The outside of each leg drive needs a silver trim that hides its screws and comes off for service without tools on show. Zero is the joint's axis, on the cover's outer face.

- Cover: round top, flat to radius 52 mm. Down the leg it is flat to 177 mm, drops 9 mm by 203 mm, then 6 mm more by 255 mm.
- To hide: two screw heads 1.7 mm high, 27 mm either side and 15 mm above the axis; two 3 mm high, 15 mm either side at the axis; a 44 mm opening on the axis with a slot down to 67 mm; two 7 mm screw wells at 213 mm, 10 mm either side.
- Hold: rubber grommets with a 4.5 mm bore at 85 and 150 mm.
- Stand no more than 12 mm proud.

It gets knocks and disinfectant. 240 a year; tooling money is short.

240 a year justifies a simple soft mould, so this is a 2 mm ABS shell with 1.5° of draft on the strip's flanks, painted silver.

A 104 mm disc fills the cover's round flat. It stands 4 mm proud, which leaves 2 mm inside for the 1.7 mm screw heads. The 3 mm heads need more, so a strip 9 mm proud starts over the axis and runs down the leg. It narrows from 52 to 32 mm and ends at 251 mm, wide enough to cover both screw wells. Its underside follows the cover's drop.

Two 5 mm pegs press into the 4.5 mm grommets, so no fastener shows. They are hollow, which keeps the plastic thin and the face above them free of sink marks. A notch 10 mm wide and 2 mm high under the strip's end takes a blade to prise it off.

The model, in CadQuery:

```python
"""Trim. Z runs outward along the joint's axis, the cover's outer face lies at z = 96, and the leg runs along -Y."""

import math
import cadquery as cq

BARREL_R = 59
HOUSING_H = 96
HOUSING_L = 255
SKIN, DRAFT = 2, 1.5
STEP_YS = (177, 203)
STEP_R = 50
STEP_Z = 87
BODY_LOW = 81
TRIM_D, TRIM_T, STRIP_WS, STRIP_T, STRIP_END, STRIP_EDGE = 104, 4, (52, 32), 9, 251, 3
TRIM_PEGS = [(0, -85), (0, -150)]
PEG_D = 5
PRY_NOTCH = (10, 2)


def outline(corners, plane="XY", origin=(0, 0, 0)):
    """A closed wire from corners (u, v) or (u, v, radius), ready to extrude or revolve."""
    points = [cq.Vector(c[0], c[1], 0) for c in corners]
    face = cq.Face.makeFromWires(cq.Wire.makePolygon(points, close=True))
    for u, v, r in (c for c in corners if len(c) > 2 and c[2]):
        corner = min(face.Vertices(), key=lambda p: (p.Center() - cq.Vector(u, v, 0)).Length)
        face = face.fillet2D(r, [corner])
    work = cq.Workplane(plane, origin=origin)
    return work.add(face.outerWire().moved(work.plane.location)).toPending()


def under_top(rise, past=5):
    """All that lies under the cover's top, lifted by the rise."""
    top, low = HOUSING_H + rise, BODY_LOW - (STEP_Z - BODY_LOW) * past / (HOUSING_L - STEP_YS[1]) + rise
    ramp = [(-STEP_YS[0], top, STEP_R + rise), (-STEP_YS[1], STEP_Z + rise, STEP_R - rise)]
    corners = [(BARREL_R + past, 0), (BARREL_R + past, top), *ramp, (-HOUSING_L - past, low), (-HOUSING_L - past, 0)]
    return outline(corners, "YZ").extrude(BARREL_R + past, both=True)


def trim_body(wall):
    """The trim's skin, or with a wall the room in it. Both reach down into the cover."""
    (half, tip), end, r, top = (w / 2 - wall for w in STRIP_WS), STRIP_END - wall, TRIM_D / 2 - wall, HOUSING_H + TRIM_T - wall
    plan = [(-half, half, half - 1.5), (-tip, -end, 8 - wall), (tip, -end, 8 - wall), (half, half, half - 1.5)]
    disc = [(0, HOUSING_H - 1), (r, HOUSING_H - 1), (r - 0.2, top, 2.5 - wall), (0, top)]
    return (
        outline(plan, origin=(0, 0, BODY_LOW - 2))
        .extrude(3 * STRIP_T, taper=DRAFT)
        .intersect(under_top(STRIP_T - wall))
        .edges()
        .filter(lambda e: min(e.startPoint().z, e.endPoint().z) > BODY_LOW)
        .filter(lambda e: abs(e.Center().x) > 1 or not 1 - end < e.Center().y < 0)
        .fillet(STRIP_EDGE - wall)
        .union(outline(disc, "XZ").revolve(360, (0, 0, 0), (0, 1, 0)))
    )


def trim_pegs():
    """Upright hollow pins that widen upward, for draft."""
    length = STRIP_T + SKIN + 1
    pegs = cq.Workplane("XY")
    for x, y in TRIM_PEGS:
        foot = cq.Vector(x, y, HOUSING_H - 2 * SKIN)
        pin = cq.Solid.makeCone(PEG_D / 2, PEG_D / 2 + length * math.tan(math.radians(0.6)), length, foot)
        bore = cq.Solid.makeCone(PEG_D / 2 - 1, PEG_D / 2 - 1.1, STRIP_T + SKIN + 0.3, foot)
        pegs.add(pin.cut(bore))
    return pegs


def pry_notch():
    """Under the strip's end, for a blade."""
    (width, height), seat = PRY_NOTCH, BODY_LOW + (STEP_Z - BODY_LOW) * (HOUSING_L - STRIP_END) / (HOUSING_L - STEP_YS[1])
    return (
        cq.Workplane("XY")
        .box(width, 2 * SKIN + 1, height + 1, centered=(True, False, False))
        .translate((0, -STRIP_END - 1, seat - 1))
    )


result = (
    trim_body(0)
    .cut(trim_body(SKIN))
    .cut(under_top(0))
    .cut(pry_notch())
    .union(trim_pegs())
)
```
